- Rear grip and cover of a pen-shaped airbrush. It also carries the screw that limits paint.
- Datum: its joint with the 11 mm barrel; distances run backward.
- Barrel: M9 x 0.5 socket, 8.8 mm deep. An 8 mm collar inside it ends 8.4 mm ahead of the joint and needs 2 mm of free space behind it.
- Moving parts inside, up to 6.5 mm in diameter, reach 23.7 mm and must not rub.
- Stop screw, put in from the rear: M4 x 0.5 thread from 31 to 41 mm, then a 5.4 mm neck with a 4 x 1 mm O-ring in a groove of 4 mm root at 47.6 to 48.9 mm. It moves 2.2 mm forward from there. The ring must hold its setting by friction.
- Its 7 mm knob starts at 55.6 mm and needs 2.5 mm of free movement.
- Removed by hand to reach the needle. Thinner on the fingers.
- 15,000 a year.

The handle is unscrewed at every cleaning, so it needs a sound thread and a good grip. It is turned from brass and chromed.

The M9 stud is 6 mm long, which leaves 2.4 mm behind the collar. From the front, a 7.2 mm bore gives the moving parts 0.35 mm a side. It leaves 0.55 mm of wall at the stud's thread relief, the thinnest place at the front.

From the rear, a 5.5 mm bore takes the stop screw's neck and squeezes its O-ring by 25%, enough for friction. A 60° lead-in at the mouth protects the ring. Between the two bores stands a web tapped M4 x 0.5. Drilling from both ends keeps each bore short.

The body is 53 mm long, so the knob keeps 2.6 mm of room. Outside, it starts flush at 11 mm, with twelve milled facets to turn it by. Behind them it narrows to a waist of about 9 mm, and it ends at 6.6 mm by the knob.

CAD program (CadQuery, mm):

```python
"""Handle."""

from math import copysign, cos, pi, radians, sin, tan
import cadquery as cq


def stud(thread, shoulder):
    """The corners of a male thread from its shoulder to its chamfered tip."""
    d, pitch, start, _ = thread
    lead = 0.7 * pitch
    way = 1 if shoulder > start else -1
    return [(d - 2 * lead, start), (d, start + way * lead), (d, shoulder)][::way]


def relief(thread, shoulder):
    d, pitch, _, end = thread
    return (d - 1.4 * pitch, *sorted((end, shoulder)))


def lead_in(bore):
    """The cone at a bore's mouth that eases an O-ring in."""
    d, start, end, _ = bore
    return (d + 2 * LEAD, start + copysign(LEAD, start - end), start, 60)


def slope(angle):
    return tan(radians(angle))


BARREL_D = 11
FLAT = 180
LEAD = 0.25
HANDLE_L = 53

# Threads: d, pitch, start (tip or mouth), end
HANDLE_STUD = (9, 0.5, -6, -1)
STOP_SOCKET = (4, 0.5, 38, 30)

# Flats: count, across, start, end
HANDLE_FACETS = (12, 10.6, 0, 13)

HANDLE = [*stud(HANDLE_STUD, 0), (BARREL_D - 0.4, 0), (BARREL_D, 0.2), (BARREL_D, 6), (10.4, 14, 110), (10.1, 47.5, -240), (6.6, HANDLE_L, 11)]

# Holes: d, start, end (of the full diameter), point
HANDLE_BORE = (7.2, HANDLE_STUD[2], STOP_SOCKET[3], 118)
NECK_BORE = (5.5, HANDLE_L, STOP_SOCKET[2], 118)


def turned(outline):
    """Revolves an outline about Z."""
    half = cq.Workplane("XZ").moveTo(0, outline[0][1])
    for d, z, *arc in outline:
        if arc:
            half = half.radiusArc((d / 2, z), -arc[0])
        else:
            half = half.lineTo(d / 2, z)
    if d > 0:
        half = half.lineTo(0, z)
    return half.close().revolve(360, (0, 0, 0), (0, 1, 0))


def drilled(body, *holes):
    for d, start, end, point in holes:
        tip = d / 2 / slope(point / 2) * (1 if end > start else -1)
        body = body.cut(turned([(d, start), (d, end), (0, end + tip)]))
    return body


def tapped(body, *threads):
    return drilled(body, *((d, start, end, FLAT) for d, _, start, end in threads))


def grooved(body, *grooves):
    for d, start, end in grooves:  # d at its root
        ring = cq.Workplane("XY").workplane(offset=start).circle(d).circle(d / 2).extrude(end - start)
        body = body.cut(ring)
    return body


def flatted(body, flats):
    count, across, start, end = flats
    corner_r = across / 2 / cos(pi / count)
    angles = [(2 * i + 1) * pi / count for i in range(count)]
    corners = [(corner_r * cos(a), corner_r * sin(a)) for a in angles]
    waste = (
        cq.Workplane("XY")
        .workplane(offset=start)
        .circle(BARREL_D)
        .polyline(corners)
        .close()
        .extrude(end - start)
    )
    return body.cut(waste)


handle = turned(HANDLE)
handle = grooved(handle, relief(HANDLE_STUD, 0))
handle = drilled(handle, HANDLE_BORE, NECK_BORE, lead_in(NECK_BORE))
handle = tapped(handle, STOP_SOCKET)
handle = flatted(handle, HANDLE_FACETS)

result = handle
```
